This cap closes the anti-drip valve on a drone's spray nozzle. Take the valve seat's plane as zero, positive away from the nozzle.

The nozzle has a male M20 x 1 thread from -1.4 to -7.5. On its end lies a rubber diaphragm, 18.6 mm across and 1.2 mm thick, that you clamp at the rim to 1.0 mm. Behind it sits a spring seat, 9.6 mm across and 2 mm thick, then a spring of 8 mm outside diameter that must be held at a length of 8 mm. The diaphragm has to lift freely when the spray is on.

Line pressure reaches 3.5 bar on the 15 mm free part of the diaphragm. Operators take the cap off with wet, gloved fingers to clean the valve. Chemicals and sun; 3,600 a year.

Stacking the parts fixes the depth: 1.2 mm of diaphragm, 2 mm of spring seat and 8 mm of spring put the inner floor at 11.2 mm. Another 2 mm closes the end, at 13.2 mm. The diaphragm counts in full because only its rim is squeezed: under the spring seat the rubber stays near 1.2 mm, and a floor at 11 mm would hold the spring at about 7.8 mm, 0.2 mm too short.

Acetal suits wet threads and chemicals, and injection moulding gives the stepped inside in one shot. The acetal is a black, UV-stabilised grade, since plain acetal turns brittle in the sun. The M20 x 1 thread is tapped on a lathe, so the mould needs no unscrewing core. It overlaps the nozzle's thread by 5.6 mm, against a push of 0.35 MPa x 177 mm² = 62 N.

A flat land outside 14.8 mm clamps the diaphragm's rim. Inside it the cap steps back, so the rubber can lift. The spring's room is a little over 10 mm wide, which guides the 9.6 mm seat.

A 1.5 mm hole in the end lets air out; trapped air would stiffen the valve. Eight ribs around the skirt give wet gloves a grip without a tool.

CAD program (build123d, mm):

```python
"""Valve cap, of black UV-stabilised acetal. Along z, with the valve's seat at z = 0."""

from build123d import *

VALVE_D = 20
VALVE_THREAD_L = 7.5
DIAPHRAGM_T, DIAPHRAGM_SHEET = 1, 1.2  # the diaphragm as squeezed at its rim, and as cut
PISTON_T = 2
SPRING_L = 8
UP = (0, 0, 1)
BASE = (Align.CENTER, Align.CENTER, Align.MIN)


def outline(points, plane=Plane.XY, radius=0, inset=0):
    """A sketch through points; a third number rounds that corner."""
    with BuildSketch(plane) as sketch:
        add(Face(Wire.make_polygon([(p[0], p[1], 0) for p in points])))
        if inset:
            offset(amount=-inset, kind=Kind.INTERSECTION)
        if radius:
            fillet(sketch.vertices(), radius)
        for x, y, r in (p for p in points if len(p) == 3):
            fillet(sketch.vertices().sort_by_distance((x, y, 0))[0], r)
    return sketch.sketch


def turned(profile, mode=Mode.ADD, at=(0, 0, 0), along=UP):
    """Revolves (radius, height) points about an axis."""
    side = Plane(at, z_dir=along).x_dir
    revolve(outline(profile, Plane(at, x_dir=side, z_dir=side.cross(Vector(along)))), Axis(at, along), mode=mode)


def rod(at, along, d, length, mode=Mode.ADD):
    with Locations(Plane(at, z_dir=along)):
        Cylinder(d / 2, length, align=BASE, mode=mode)


def hole(at, along, d, depth):
    rod(at, along, d, depth, Mode.SUBTRACT)


VALVE_CAP_DEPTH, VALVE_TAP_END = VALVE_THREAD_L - 0.5, -0.6
SPRING_FLOOR = DIAPHRAGM_SHEET + PISTON_T + SPRING_L  # the rubber under the spring seat isn't squeezed
VALVE_CAP_INSIDE = [(0, SPRING_FLOOR), (5.2, SPRING_FLOOR), (5.4, DIAPHRAGM_T + 1.5), (7.3, DIAPHRAGM_T + 0.8), (7.4, DIAPHRAGM_T),
                    (VALVE_D / 2 - 0.5, DIAPHRAGM_T), (VALVE_D / 2 - 0.42, -VALVE_CAP_DEPTH)]
threaded = True

r, low = VALVE_D / 2, -VALVE_CAP_DEPTH
with BuildPart() as cap:
    turned([(r + 2.2, low), (r + 2, 3.2), (7.6, 4), (7.2, SPRING_FLOOR + 2, 1), (0, SPRING_FLOOR + 2), *VALVE_CAP_INSIDE])
    with Locations((0, 0, low)), PolarLocations(r + 2.1, 8):
        Cone(1.6, 1.3, 2.5 - low, align=BASE)
    hole((0, 0, SPRING_FLOOR), UP, 1.5, 2)  # vents the spring's room
    if threaded:
        hole((0, 0, low), UP, VALVE_D, VALVE_TAP_END - low)

result = cap.part
```
